For the port lock of an underwater camera adapter: a handle that folds away, and when raised 90° turns a spindle by half a turn.

- Datum: hinge axis.
- Spindle tongue: 5 mm square with 1 mm rounded edges, centred on the axis, 2.1 mm eye; a shoulder 2.7 mm below must stop the lever upright.
- Hinge screw: M2 x 14, 3 mm of thread at its tip.
- Trough for the folded lever: 14.6 mm wide, floor 2.7 mm below the axis, top 2.6 above, open 22 mm out.
- Round well, 15.6 mm across, around the tongue; the lever must swing up and turn in it.
- Detent: 3.5 mm ball and a spring 3.4 mm across, 12 mm long fitted, 12 N, pressing on the tongue, which has a 2.4 mm dimple for the ball on its top and another on the side toward the folded lever.
- Turning effort up to 0.5 N·m, gloved; salt water.
- 600 a year.

The lever is a 22.6 x 14 x 5.2 mm bar of 6061-T6, milled and anodised, that fills the trough and lies flush. A 2.5 mm bevel under the tip lets a nail lift it.

A 5.2 mm fork straddles the tongue. It is cut 3.3 mm past the axis, because the tongue's rounded corners sweep 3.1 mm. The screw threads into the far leg only and turns freely in the rest.

The heel is round below, so the lever can swing up, and square above, so it lands on the shoulder at 90°. That square corner sweeps 3.68 mm. At the full 7 mm half-width it would reach √(3.68² + 7²) = 7.9 mm, too much for the well's 7.8. Bevelling both sides 0.5 mm brings it to 7.6.

Ball and spring share a 3.6 mm bore along the middle, with a 2 mm vent at the tip so that it drains.

CAD program (FreeCAD, mm):

```python
"""Lever."""

import FreeCAD as App
import Part
from FreeCAD import Vector
from math import sqrt

tongue = 5
lever_l, lever_w, lever_t, fork_w, fork_l, nail_bevel = 20, 14, 5.2, 5.2, 3.3, 2.5
lever_bevel = 0.5
pin_d = 2
pin_thread_l = 3
pin_hole = 2.05
ball_d = 3.5
ball_bore = 3.6
dimple_d = 2.4
vent_d = 2
detent_d = 3.4
detent_wire = 0.6
detent_l = 12
ball_x = tongue / 2 + sqrt(ball_d ** 2 - dimple_d ** 2) / 2
detent_x = ball_x + sqrt(ball_d ** 2 - (detent_d - 2 * detent_wire) ** 2) / 2

X = Vector(1, 0, 0)
Z = Vector(0, 0, 1)


def lever_outline():
    """The heel, square on top, is the stop when the lever is upright; a nail gets under the bevel."""
    r = lever_t / 2
    return Part.Wire([
        Part.makeLine(Vector(-r, r, 0), Vector(-r, 0, 0)),
        Part.makeCircle(r, Vector(0, 0, 0), Z, 180, 270),
        Part.makeLine(Vector(0, -r, 0), Vector(lever_l - nail_bevel, -r, 0)),
        Part.makeLine(Vector(lever_l - nail_bevel, -r, 0), Vector(lever_l, nail_bevel - r, 0)),
        Part.makeLine(Vector(lever_l, nail_bevel - r, 0), Vector(lever_l, r - 1, 0)),
        Part.makeCircle(1, Vector(lever_l - 1, r - 1, 0), Z, 0, 90),
        Part.makeLine(Vector(lever_l - 1, r, 0), Vector(-r, r, 0)),
    ])


# both sides are bevelled, so that the heel's corners swing clear of the housing's round well
lever = Part.Face(lever_outline()).extrude(Z * lever_w)
lever.translate(Z * (-lever_w / 2))
lever = lever.makeChamfer(lever_bevel, [e for e in lever.Edges if e.BoundBox.ZLength < lever_w / 2])
lever = lever.cut(
    Part.makeBox(2 * fork_l, 2 * lever_t, fork_w, Vector(-fork_l, -lever_t, -fork_w / 2))
)
lever = lever.cut(Part.makeCylinder(pin_d / 2, 2 * lever_w, Vector(0, 0, -lever_w), Z))
lever = lever.cut(
    Part.makeCylinder(pin_hole / 2, lever_w, Vector(0, 0, pin_thread_l - lever_w / 2), Z)
)
# bore for the ball and its spring, which drains at the tip
lever = lever.cut(Part.makeCylinder(ball_bore / 2, detent_x + detent_l, Vector(0, 0, 0), X))
lever = lever.cut(Part.makeCylinder(vent_d / 2, 2 * lever_l, Vector(0, 0, 0), X))

result = lever
Part.show(result)
```
